Five of these spacers hold the plates of a dial indicator's gear train apart, so 40,000 are needed a year. Each stays for good in one plate, while the other plate comes off for service. Heights are from the inner face of the removable plate.

- Gap between the plates: 4.8 mm.
- Removable plate: brass, 1.2 mm thick, with a 3 mm hole that locates on the spacer within 0.02 mm.
- It is clamped by an M2 x 4 screw with a 4 mm head, from outside.
- Permanent plate: brass, 1.2 or 2 mm thick, with a 2.4 mm hole.
- A hairspring passes 2.7 mm from the spacer's axis.
- Loads are only the screw's clamping and light gear forces.

The gap is set by two shoulders on one turned piece, 4.8 mm apart on a 4.5 mm body. That leaves 0.4 mm to the hairspring and a shoulder 0.75 mm wide under the removable plate.

On that side a 2.98 mm spigot locates the plate. It is 1.1 mm long, 0.1 mm less than the plate's thickness, so the screw head clamps the plate and not the spigot. The M2 thread is 4.4 mm deep and the screw reaches 3.9 mm into it.

The other end is a 2.425 mm peg for a press fit. It is 1.4 mm long with a 0.2 mm lead-in, so its full diameter fills the thinner plate and the same pillar serves both.

Everything is round and on one axis. At 40,000 a year that suits a bar automatic, in free-cutting C360 brass.

CAD program (CadQuery, mm):

```python
"""Pillar."""

import cadquery as cq

FIRM_PRESS = 0.025
RUN = 0.02  # play of the spigot in its plate
LEAD = 0.2  # lead-in of peg and spigot
M2 = 2
M2_PITCH = 0.4
TAP_DEPTH = 4.4
DRILL_DEPTH = 5.6
BRIDGE_T = 1.2
PILLAR_D, PILLAR_LENGTH, SPIGOT_D, SPIGOT_LENGTH, PEG_D = 4.5, 4.8, 3, 1.1, 2.4


def stepped(start, *steps):
    """The outline of a solid shaft, from its start and its (diameter, end) steps; a step with two diameters is a cone."""
    profile = [(0, start)]
    for *d, end in steps:
        profile += [(d[0] / 2, profile[-1][1]), (d[-1] / 2, end)]
    return list(dict.fromkeys(profile + [(0, profile[-1][1])]))


def led_in(d, end):
    """The steps of a press seat with its lead-in."""
    return [(d, end - LEAD), (d, d - LEAD, end)]


PILLAR_PROFILE = stepped(-SPIGOT_LENGTH, (SPIGOT_D - RUN - LEAD, SPIGOT_D - RUN, LEAD - SPIGOT_LENGTH), (SPIGOT_D - RUN, 0),
                         (PILLAR_D, PILLAR_LENGTH), *led_in(PEG_D + FIRM_PRESS, PILLAR_LENGTH + BRIDGE_T + LEAD))


def turned(profile):
    return cq.Workplane("XZ").polyline(profile).close().revolve(360, (0, 0, 0), (0, 1, 0))


def drilled(d, depth):
    """A hole from z = 0 upward that ends in the drill's point."""
    return turned([(0, 0), (d / 2, 0), (d / 2, depth), (0, depth + 0.3 * d)])


def tapped(d, pitch, depth, drill_depth):
    return turned(stepped(0, (d, depth))).union(drilled(d - pitch, drill_depth))


pillar = turned(PILLAR_PROFILE).cut(
    tapped(M2, M2_PITCH, TAP_DEPTH, DRILL_DEPTH).translate((0, 0, -SPIGOT_LENGTH))
)

result = pillar
```
